The turning outer part of a direct-drive propeller motor joins magnets, shaft and propeller. Depths are from the propeller hub's seat, downward. The magnet ring is 66.6 mm outside, 64.4 mm inside, and lies from 12 to 27 mm; it must run true to the shaft, as the gap to the stator is only 0.4 mm. The shaft is 8.006 to 8.012 mm over 11 mm of length. At 12.5 mm the part rests on a bearing's inner ring, 10.6 mm across. Two M3 screws hold the propeller hub, 10 mm either side of the axis. A fan, 61 mm across with a 27.3 mm bore, goes inside above the coils, which reach up to 12 mm. Thrust is 50 N, bearing preload 20 N, torque 1.2 N m, speed 5,000 rpm. Spray and wash water reach it. Quantity: 24,000 a year.

Magnets and shaft have to share one axis within a fraction of 0.4 mm. So the bell is die cast in A380, and the ring's seat and the shaft's bore are then cut in one chucking. The propeller's face is turned square to them. Spray would pit bare A380, so the bell is painted, with its fits, seats and threads kept free of paint.

The ring's seat is 66.66 mm, a bonding fit, with a shoulder at 12 mm depth. The wall round it is 1.16 mm at the mouth and 1.05 mm at the shoulder, as the 69 mm outside diameter narrows upward for draft. The roof is 1.5 mm thick and thickens to a 27 mm hub, which centres the fan and gives the M3 screws 6 mm of thread. A nose narrows to 10.4 mm, so it touches only the bearing's inner ring.

The 8 mm H6 bore makes a light press of 0.012 mm at most, which spares the casting. Retaining compound carries the axial load: 70 N / (pi x 8 x 11 mm²) = 0.25 MPa. Torque goes from the ring through the bell to the hub and bypasses the shaft.

The model, in CadQuery:

```python
"""Bell. z points up, and the propeller hub's seat, from which depths are measured, is at z = 48."""

import cadquery as cq

SEAT_TOP = 35
BEARING_BORE = 8
BEARING_RING = 10.6
RING_D = 66.6
RING_BORE = 64.4
RING_TOP = 36
BELL_D, BELL_Z, BELL_ROOF, BELL_TOP, BELL_FACE, BELL_HUB_D, BELL_HUB_Z = 69, 26, 45.5, 47, 48, 27, 42
PRELOAD_GAP = 0.5
BELL_NOSE = SEAT_TOP + PRELOAD_GAP
HUB_SCREW_Y = 10


def turned(profile):
    """Revolves (diameter, height) points about z."""
    points = [(d / 2, z) for d, z in profile]
    return cq.Workplane("XZ").polyline(points).close().revolve(360, (0, 0, 0), (0, 1, 0))


def rim(body, d):
    """The circular edges of diameter d."""
    return body.edges("%CIRCLE").filter(lambda e: abs(e.radius() - d / 2) < 1e-3)


BELL_SEAM = (37.5, 2, BELL_D - 1)  # the line round the bell: height, width, root diameter
RING_SEAT = RING_D + 0.06


def bell_casting():
    bell = turned([
        (BEARING_BORE, BELL_FACE), (BELL_HUB_D + 1, BELL_FACE), (BELL_HUB_D + 5, BELL_TOP),
        (BELL_D - 0.5, BELL_TOP), (BELL_D, BELL_Z),
        (RING_SEAT + 0.6, BELL_Z), (RING_SEAT, BELL_Z + 0.5), (RING_SEAT, RING_TOP),
        (RING_BORE + 0.6, RING_TOP), (RING_BORE, BELL_ROOF),
        (BELL_HUB_D, BELL_ROOF), (BELL_HUB_D - 0.4, BELL_HUB_Z), (13, BELL_HUB_Z),
        (BEARING_RING - 0.2, BELL_NOSE), (BEARING_BORE, BELL_NOSE),
    ])
    bell = rim(bell, BELL_D - 0.5).fillet(2)
    bell = rim(bell, RING_BORE).fillet(0.8)
    return rim(bell, 13).fillet(0.8)


z, w, root = BELL_SEAM
seam = cq.Workplane("XY", origin=(0, 0, z)).circle((BELL_D + 1) / 2).circle(root / 2).extrude(w)
hub_screws = (
    cq.Workplane("XY", origin=(0, 0, BELL_HUB_Z - 1))
    .pushPoints([(0, HUB_SCREW_Y), (0, -HUB_SCREW_Y)])
    .circle(3 / 2)
    .extrude(BELL_FACE - BELL_HUB_Z + 1)
)

result = bell_casting().cut(seam).cut(hub_screws)
```
